The far end of a panic bar's rail is cut by hand saw on site, and this bracket ties whatever end results to the door. It goes on the door first; the rail is then slid in along the door.

Datum: the rail's end, on the door's face, x positive away from the bar.

- The rail's floor is 1 mm thick with its underside 4 mm off the door.
- Two 5 mm screws go into the door, and their heads must stay clear of the rail.
- A 1.5 mm end cap closes the rail from x = 0. It is held by M3 screws at y ±7.5, 21.5 mm off the door. It leaves an opening 32.8 mm wide, up to 15.6 mm off the door.
- A cover strip inside the rail leaves 41 mm of width, and 28.8 mm of height off the door.
- Load: up to 400 N in any direction at the rail's end.
- 30,000 a year, with drilling as the only machining.

Since the sawn end has no holes, I grip the rail's floor. One profile does everything: a 4 mm foot on the door, a neck outside the rail's end, a jaw back over the floor and a post for the end cap. It is a 6061-T6 extrusion sawn 32 mm wide, so all the shape comes with the bar and a jig drills, countersinks and taps the rest.

The jaw stands 5 mm above the foot, so a rough end slides in easily. Two M3 set screws, 8 mm in, then clamp the floor. At 0.6 Nm each gives about 1,000 N. With a friction of 0.15 on both faces, that holds some 600 N along the bar.

The screws also try to open the jaw. They act 10.7 mm from the middle of the 4.6 mm neck, which makes about 21 Nm and some 200 N/mm² with the pull, below this alloy's yield. The door screws sit 26 mm in, countersunk flush under the rail.

CAD program (CadQuery, mm):

```python
"""End bracket. Screwed to the door first. Any sawn end of the rail slides into its jaw, where two set screws clamp the floor."""

import cadquery as cq

SIDES = (-1, 1)
RAIL_Z = 4
PLATE_T = RAIL_Z
END_W, END_L, END_NECK, JAW_L, JAW_Z, POST_T, POST_TOP = 32, 36, 5, 13, (9, 15), 5, 27
END_DOOR_HOLES, END_SCREWS = [(-26, s * 8) for s in SIDES], [(-8, s * 10) for s in SIDES]  # from the rail's end
CAP_SCREWS = [(s * 7.5, 21.5) for s in SIDES]
M5_CLEAR = 5.5
M5_SINK = 10.4


def end_profile():
    """Foot, neck, jaw and the post for the end cap, as corners (x, z, radius); x = 0 is the rail's end."""
    low, high = JAW_Z
    return [(-END_L, 0, 0.5), (END_NECK, 0, 0.5), (END_NECK, high, 2), (0, high, 0.4), (0, POST_TOP, 1), (-POST_T, POST_TOP, 1), (-POST_T, high, 0.5),
            (-JAW_L, high, 1), (-JAW_L, low, 1), (0.4, low, 1.5), (0.4, PLATE_T, 0.4), (-END_L, PLATE_T, 2)]


corners = end_profile()
bracket = cq.Workplane("XZ").polyline([(x, z) for x, z, r in corners]).close().extrude(END_W / 2, both=True)
for x, z, r in corners:
    bracket = bracket.edges(cq.selectors.NearestToPointSelector((x, 0, z))).fillet(r)

bracket = (
    bracket
    .copyWorkplane(cq.Workplane("XY", origin=(0, 0, PLATE_T)))
    .pushPoints(END_DOOR_HOLES)
    .cskHole(M5_CLEAR, M5_SINK, 90, depth=PLATE_T)
    .copyWorkplane(cq.Workplane("XY", origin=(0, 0, JAW_Z[1])))
    .pushPoints(END_SCREWS)
    .hole(3, JAW_Z[1] - JAW_Z[0])
    .copyWorkplane(cq.Workplane("YZ"))
    .pushPoints(CAP_SCREWS)
    .hole(3, POST_T)
)

result = bracket
```
